- Couples a ball screw's nut to the sliding deck that moves a robot's arm in and out.
- Datum: the nut's flange face, on the screw's axis; x runs forward.
- The deck's underside is 20.5 mm above the axis. It is a 6.35 mm plate with two 5.5 mm holes at x 12.5, 26 mm to either side.
- Nut: body 28 mm across and 32 mm long, pointing forward; four M5 screws at ±16.45 mm across and ±9.5 mm up.
- A clip for the arm's cable is held by an M4 screw from below at x 41, 40 mm to the left, on a face 43 mm under the deck.
- The deck's side bars leave 68 mm on either side of the axis.
- Thrust up to 1.8 kN, both ways.
- 150 robots a year, one each.

Thrust acts 20.5 mm below the deck, so it tries to tip the block: 1.8 kN × 0.0205 m = 37 Nm. The block is 25 mm long with its two screws in the middle. Over 12.5 mm the tipping pulls about 1.5 kN on each M5, which a tightened screw holds.

It is milled from 6061. A 28.1 mm bore runs right through for the nut's body, and the flange bolts to the rear face with four M5 threads. Around the bore there are 6.5 mm of metal above and 8.4 mm below. The deck screws stand at ±26 mm, outside the nut's screws, so the threads don't meet. All M5 threads are 12 mm deep.

The cable clip sits well forward and to the left of the nut. Instead of a separate bracket, the block has a toe there, 14 mm wide and 8 mm thick, with its M4 thread. Above the toe the body is 64 mm wide.

The part in CadQuery (millimetres):

```python
"""Nut block.

The origin is on the deck's underside, 36 mm ahead of the nut's flange face and 20.5 mm above the screw's axis.
x runs to the rear, y to the right and z up.
"""

import cadquery as cq


def grid(us, vs):
    return [(u, v) for u in us for v in vs]


def both(size, about=0):
    return (about - size, about + size)


PLATE_10 = 9.53
PITCH = {3: 0.5, 4: 0.7, 5: 0.8, 6: 1, 8: 1.25, 10: 1.5, 12: 1.75}
LEAD_IN = 0.5
GUIDE_H = 24
CARRIAGE_Z = 1990
BEAM_H = 60
SCREW_Z = 86
BAR_H = 43
NUT_BLOCK_X, NUT_BLOCK_SCREWS = (11, 36), grid([23.5], both(26))
REACH_NUT_HOLES = grid(both(16.45), both(9.5))  # 16 x 5 ball nut
TRUNK_CLIP = (16, 8)
TRUNK_LOOP_R = 56
SLIDE_CLIP = (-5, TRUNK_CLIP[0] - TRUNK_LOOP_R)
TOE_W, TOE_T = 14, 8
SLIDE_Z = CARRIAGE_Z + BEAM_H / 2 + PLATE_10 + GUIDE_H + BAR_H


def tapped(size, face, depth, at):
    """Blind threads, with the tap drill three pitches deeper."""
    threads = face.pushPoints(at).circle(size / 2).extrude(-depth)
    drill = round(size - PITCH[size], 1)
    drills = face.pushPoints(at).circle(drill / 2).extrude(-(depth + 3 * PITCH[size]))
    return threads.union(drills)


def make_nut_block():
    axle_z = SCREW_Z + CARRIAGE_Z - SLIDE_Z
    toe_y, toe_z = both(TOE_W / 2, SLIDE_CLIP[1]), (-BAR_H, TOE_T - BAR_H)
    length = NUT_BLOCK_X[1] - NUT_BLOCK_X[0]

    body = (
        cq.Workplane("YZ", origin=(NUT_BLOCK_X[0], 0, 0))
        .moveTo(-32, 0)
        .lineTo(-32, toe_z[1] + 7)
        .tangentArcPoint((-32 - 7, toe_z[1]), relative=False)
        .lineTo(toe_y[0], toe_z[1])
        .lineTo(toe_y[0], -BAR_H)
        .lineTo(32 - 6, -BAR_H)
        .tangentArcPoint((32, -BAR_H + 6), relative=False)
        .lineTo(32, 0)
        .close()
        .extrude(length)
    )
    toe_x = SLIDE_CLIP[0] - TOE_W / 2
    toe = cq.Workplane("XY", origin=(toe_x, toe_y[0], toe_z[0])).box(
        NUT_BLOCK_X[0] - toe_x, TOE_W, TOE_T, centered=False
    )
    body = body.union(toe)

    # A seat with a lead-in chamfer at its mouth
    flange = cq.Workplane("YZ", origin=(NUT_BLOCK_X[1], 0, axle_z))
    body = body.cut(flange.circle(28.1 / 2).extrude(-length))
    body = body.faces(">X").edges(cq.selectors.RadiusNthSelector(-1)).chamfer(LEAD_IN)

    body = body.cut(tapped(5, flange, 12, REACH_NUT_HOLES))
    body = body.cut(tapped(5, cq.Workplane("XY"), 12, NUT_BLOCK_SCREWS))
    clip_hole = cq.Workplane("XY", origin=(*SLIDE_CLIP, toe_z[0])).circle(4 / 2).extrude(TOE_T)
    return body.cut(clip_hole)


result = make_nut_block()
```
